- Holds a carbide disc, 20 mm across, 4 mm bore, 2 mm thick, on a sprung slider.
- Datum: disc centre, on the disc's face towards the slider; y to the rear, z up. The slider's face is 2 mm away.
- Slider: 2 mm pivot pin at y 15, z -5; M2 lock screw at y 7.5, z -9.9; height screw from below at y -11, z -9; spring from below at y 21.3, z -11.3.
- Disc height must be adjustable by 0.2 mm each way.
- An anvil's toe rides along the top at z 8.1 with 1 N, and must drop off at y -1.7.
- A latch foot blocks the arm at y 15.4, overlapping it upwards from z 2.3. Released, it passes below z 1.6, down to z 0.8, as far forward as y 3.9.
- A lever's pin pushes forwards at y 23.7, anywhere from z -10.3 to -1.2.
- 40,000 cycles, no oil; 2,000 a year.

One flat piece can hold blade, cam and catch, which fixes their timing to each other. It is milled 2 mm thick from 420 stainless, and the finger that toe and latch rub on is hardened.

The disc sits on a post ground to 3.99 mm. The post is 1.8 mm long, shorter than the disc is thick, so a washer clamps the disc and not the post.

The finger's top at z 8.1 is the cam, and its front end at y -1.7 is where the toe drops. Its rear end is the catch. Below it an open lane, from z -0.4 to 2.3, lets the released latch foot through.

The lock screw's hole is 2.6 mm, which allows at least 0.4 mm of blade height each way. The catch lies almost straight above the pivot, so its height hardly changes when the arm is tipped.

The tail ends in a tall flat face, from z -11.3 to 0.7, for the lever's sweeping pin.

The model, in OpenSCAD:

```openscad
// Blade arm. Carries the blade, the anvil's cam and the catch; the lever pushes its tail.

$fn = 96;
eps = 0.01;

DECK = 26.5;
HINGE_Y = 38;
HINGE_Z = 32;
TRACK_X = -15;
M2 = 2;
FIBRE_Z = 30;
SEAT_H = FIBRE_Z - DECK;
OPEN = 45;
PLATE_UNDER = FIBRE_Z + SEAT_H - HINGE_Z;
LEVER_REACH = 23;
LEVER_LEAN = 10;
PUSH_D = 2;
ANVIL_Y = 1.4;
ANVIL_L = 9;
ANVIL_STEP = 0.8;
ANVIL_DROP = 0.5;
ANVIL_LIFT = 1.1;
STRIP_T = 1.5;
STRIP_SINK = 0.6;
ANVIL_END = ANVIL_L / 2 - ANVIL_STEP;
STRIP_Z = FIBRE_Z - ANVIL_DROP - HINGE_Z - PLATE_UNDER;
ANVIL_FACE = STRIP_Z + STRIP_T - STRIP_SINK;
TOE_H = 3.4;
BLADE_D = 20;
BLADE_BORE = 4;
BLADE_Y = 7.5;
BLADE_Z = FIBRE_Z - BLADE_D / 2;  // the edge stands 0.06 above the clamped fibre's underside
STROKE = 11.5;  // the latch holds here
COCKED = 13;    // the lever pushes on to here
CARRIAGE_H = 8;
SLIDER_X = TRACK_X + CARRIAGE_H;
SLIDER_T = 4;
SLIDER_FACE = SLIDER_X + SLIDER_T;
STRIKER_Y = HINGE_Y - LEVER_REACH * sin(LEVER_LEAN + OPEN) - PUSH_D / 2 + COCKED - BLADE_Y;
ARM_T = 2;
ARM_UNDER = -9;
ARM_PIVOT = [15, -5];
PIVOT_D = 2;
ARM_LOCK = [7.5, -9.9];
ARM_LOCK_D = 2.6;
POST_D = BLADE_BORE - 0.01;
POST_L = 1.8;
TAIL_Z = [-11.3, 0.7];
CAM_Y = ANVIL_Y + ANVIL_END + 0.7 - BLADE_Y;  // the toe drops in the last 0.7 of the run
CAM_TOP = HINGE_Z + PLATE_UNDER + ANVIL_FACE - TOE_H + ANVIL_LIFT - BLADE_Z;
RELEASE = [-5.6, 14.4];
RELEASE_Z = 21.5;
RELEASE_FOOT_D = 8;
RELEASE_FOOT_T = 0.8;
CATCH_Y = RELEASE[1] - BLADE_Y + STROKE
        - sqrt(pow(RELEASE_FOOT_D / 2, 2) - pow(SLIDER_FACE - RELEASE[0], 2));
CATCH_Z = RELEASE_Z + RELEASE_FOOT_T - BLADE_Z;
LANE_Z = -0.4;  // the release pin's foot runs in the lane under the catch
LANE_END = 2.4;

// [y, z, corner radius]; corners without a radius stay sharp
ARM_OUTLINE = [
    [-14, ARM_UNDER, 1], [1.5, ARM_UNDER, 4], [6.5, -13, 2], [10, -13, 2],
    [13, TAIL_Z[0], 4], [STRIKER_Y, TAIL_Z[0]],
    [STRIKER_Y, TAIL_Z[1]], [22, TAIL_Z[1], 1], [20, LANE_Z, 2],
    [LANE_END, LANE_Z, 1.3], [LANE_END, CATCH_Z, 1.3], [CATCH_Y, CATCH_Z],
    [CATCH_Y, CAM_TOP, 0.5], [CAM_Y, CAM_TOP, 0.3], [CAM_Y, 3.5, 4], [-14, -6, 1]
];

function xy(c) = [c[0], c[1]];
function unit(v) = v / norm(v);

// Arc of radius r that rounds corner p between its neighbours a and b
function fillet(a, p, b, r) =
    let (
        u = unit(a - p),
        v = unit(b - p),
        half = acos(u * v) / 2,
        centre = p + unit(u + v) * r / sin(half),
        start = p + u * r / tan(half) - centre,
        from = atan2(start[1], start[0]),
        sweep = sign(cross(v, u)) * (180 - 2 * half),
        steps = ceil($fn * abs(sweep) / 360)
    )
    [for (i = [0 : steps]) centre + r * [cos(from + sweep * i / steps), sin(from + sweep * i / steps)]];

function rounded(outline) =
    let (n = len(outline))
    [for (i = [0 : n - 1])
        let (c = outline[i])
        each len(c) == 3
            ? fillet(xy(outline[(i + n - 1) % n]), xy(c), xy(outline[(i + 1) % n]), c[2])
            : [c]];

module arm() {
    translate([0, 0, -ARM_T])
        linear_extrude(ARM_T)
            polygon(rounded(ARM_OUTLINE));
}

// 4 g6, for the bore of the spare blade
module post() {
    translate([0, 0, -eps])
        cylinder(d = POST_D, h = POST_L + eps);
}

module bore() {
    translate([0, 0, -ARM_T - eps])
        cylinder(d = M2, h = ARM_T + POST_L + 2 * eps);
}

module pivot() {
    translate([ARM_PIVOT[0], ARM_PIVOT[1], -ARM_T - eps])
        cylinder(d = PIVOT_D + 0.03, h = ARM_T + 2 * eps);
}

// the blade's height is set by 0.4 each way
module lock() {
    translate([ARM_LOCK[0], ARM_LOCK[1], -ARM_T - eps])
        cylinder(d = ARM_LOCK_D, h = ARM_T + 2 * eps);
}

// drawn flat in y and z, then stood up with its thickness along x
rotate([90, 0, 90])
    difference() {
        union() {
            arm();
            post();
        }
        bore();
        pivot();
        lock();
    }
```
